A ball screw drives a small slide. This part holds the screw's bearings and joins the motor's carrier to the slide's base. Datum: middle of the base's underside, z up, motor toward −x.

- Base end, x = −20, up to z = 7, with rails to z = 14 beside a middle channel, 14 mm wide and open above z = 4: M3 threads at y = ±10.5, z = 4.4; loose holes for 2 mm pins at y = ±4.5, z = 2.
- Screw axis z = 11; bearing pair 11 mm across, 8 long, front face at x = −30.5. Its clamp takes M2.5 screws at y = ±8, at x = −42.
- The nut, 13 mm wide with its underside at z = 4.5, runs in the channel and stops against this part at x = −20.
- The table reaches x = −28.6 above z = 7.5.
- Coupling: 13 mm across, behind x = −47.5.
- Motor carrier, x = −57.5: M3 at y = ±16, z = 11; 2 mm pins at z = 4.5.
- Lid: z = 18.2, M2 at (−50.5, ±16.5).
- Cable clip, either side: M3 at x = −45, z = 10.
- Keep within z = 0 to 20.
- Thrust 270 N; 450 a year.

Thrust acts at z = 11 but the fixing screws sit at z = 4.4, so the joint is prised open. About the lower edge, 270 × 10.8 / 4.2 = 690 N, or 350 N a screw, which M3 carries easily.

The housing is milled from C45 and nickel plated. A low foot, 6.6 mm thick, runs under the moving table to the base and doubles as the nut's stop. Behind it a 13 mm thick wall holds the bearings in an 11 mm bore with a 9 mm shoulder.

The rear is an open trough, 26 mm wide, so the coupling can be reached from above. Its 6 mm side walls take the carrier's screws, the lid and the cable clip.

The long M3 screws enter from the rear face through 6 mm bores and seat at x = −32. Only 0.7 mm of steel is left above their holes in the foot, so the clamping force passes mainly through the steel beside them.

The model, in build123d:

```python
"""Bearing housing."""

from build123d import *

PITCH = {1.6: 0.35, 2: 0.4, 2.5: 0.45, 3: 0.5, 4: 0.7}
EDGE = 0.3
MOUTH = 0.15  # chamfer of a tapped hole
REAM_STOCK, REAM_ROOM = 0.2, 0.6
SHEET = 0.8
SIZE = 40
HALF = SIZE / 2
AXIS_Z = 11
GRID_DEEP = 5
TAP_DEEP = 4  # blind M2 threads
PIN_D, PIN_L = 2, 6
HOUSING_W, HOUSING_H = 38, 19
HOUSING_FRONT_X, HOUSING_WALL_X, HOUSING_REAR_X = -29, -42, -57.5
FOOT_Z = 6.8
SOLE_Z = 0.2  # clear of the seat that the base is bolted to
DECK_Z = HOUSING_H - SHEET  # the coupling cover lies on it
RELIEF_Z = 0.8
WELL_W, WELL_Z, WELL_R = 26, 3.5, 3.5  # room of the coupling
BEARING_D = 11
SHOULDER_X, SHOULDER_D = -30.5, 9
FOOT_SCREW_Y, FOOT_SCREW_Z, FOOT_HOLE_D, FOOT_SEAT_X, FOOT_SEAT_D = 10.5, 4.4, 3.4, -32, 6
FOOT_PIN_Y, FOOT_PIN_Z, PIN_HOLE_DEEP = 4.5, 2, 3.5
SIDE_HOLE_X, SIDE_HOLE_Z = -45, 10
COVER_SCREW_X, COVER_SCREW_Y = -50.5, 16.5
RETAINER_PITCH = 16
EAR_SCREW_Y = 16
EAR_PIN_Z = 4.5
DOWN = (Align.CENTER, Align.CENTER, Align.MAX)
BOTH = (-1, 1)


def facing_x(way, x, y=0, z=AXIS_Z):
    """A place whose z points along +x or -x."""
    return Plane((x, y, z), x_dir=(0, way, 0), z_dir=(way, 0, 0)).location


def facing_y(way, x, y, z):
    """A place on the +y or -y side whose z points outward."""
    return Plane((x, way * y, z), x_dir=(1, 0, 0), z_dir=(0, way, 0)).location


def span(u0, u1, v0, v1, radius=0, mode=Mode.ADD):
    """A rectangle of the open sketch, by its edges."""
    with Locations(((u0 + u1) / 2, (v0 + v1) / 2)):
        if radius:
            RectangleRounded(abs(u1 - u0), abs(v1 - v0), radius, mode=mode)
        else:
            Rectangle(abs(u1 - u0), abs(v1 - v0), mode=mode)


def bore(d, depth, mouth=0):
    """A hole down from each open location, with a lead-in."""
    Cylinder(d / 2, depth, align=DOWN, mode=Mode.SUBTRACT)
    if mouth:
        Cone(d / 2, d / 2 + mouth, mouth, align=DOWN, mode=Mode.SUBTRACT)


def pilot_depth(d, depth):
    return depth + 1.6 * PITCH[d]


def tapped(d, depth, blind=True):
    bore(d, depth, MOUTH)
    if blind:
        bore(d - PITCH[d], pilot_depth(d, depth))


def reamed(d, depth):
    """A blind pin hole; the drill goes on past the reamer."""
    bore(d, depth, EDGE)
    bore(d - REAM_STOCK, depth + REAM_ROOM)


with BuildPart() as housing:
    with BuildSketch(Plane.XZ):
        span(HOUSING_FRONT_X, -HALF, SOLE_Z, FOOT_Z)
        span(HOUSING_WALL_X, HOUSING_FRONT_X, SOLE_Z, HOUSING_H)
        span(HOUSING_REAR_X, HOUSING_WALL_X, RELIEF_Z, DECK_Z)
    extrude(amount=HOUSING_W / 2, both=True)
    with BuildSketch(Plane.YZ.offset(HOUSING_REAR_X)):
        span(-WELL_W / 2, WELL_W / 2, WELL_Z, 2 * HOUSING_H, WELL_R)
    extrude(amount=HOUSING_WALL_X - HOUSING_REAR_X, mode=Mode.SUBTRACT)
    with Locations(facing_x(-1, HOUSING_WALL_X)):
        bore(BEARING_D, SHOULDER_X - HOUSING_WALL_X, EDGE)  # H7
        bore(SHOULDER_D, HOUSING_FRONT_X - HOUSING_WALL_X)
        with GridLocations(RETAINER_PITCH, 0, 2, 1):
            tapped(2.5, GRID_DEEP)
    with Locations(*[facing_x(-1, HOUSING_REAR_X, j * FOOT_SCREW_Y, FOOT_SCREW_Z) for j in BOTH]):
        bore(FOOT_SEAT_D, FOOT_SEAT_X - HOUSING_REAR_X)
        bore(FOOT_HOLE_D, -HALF - HOUSING_REAR_X)
    with Locations(*[facing_x(-1, HOUSING_REAR_X, j * EAR_SCREW_Y) for j in BOTH]):
        tapped(3, GRID_DEEP)
    with Locations(*[facing_x(-1, HOUSING_REAR_X, j * EAR_SCREW_Y, EAR_PIN_Z) for j in BOTH]):
        bore(PIN_D, PIN_HOLE_DEEP, EDGE)
    with Locations(*[facing_x(1, -HALF, j * FOOT_PIN_Y, FOOT_PIN_Z) for j in BOTH]):
        reamed(PIN_D, PIN_L / 2)
    with Locations(*[(COVER_SCREW_X, j * COVER_SCREW_Y, DECK_Z) for j in BOTH]):
        tapped(2, TAP_DEEP)
    with Locations(*[facing_y(j, SIDE_HOLE_X, HOUSING_W / 2, SIDE_HOLE_Z) for j in BOTH]):
        tapped(3, (HOUSING_W - WELL_W) / 2, blind=False)

result = housing.part
```
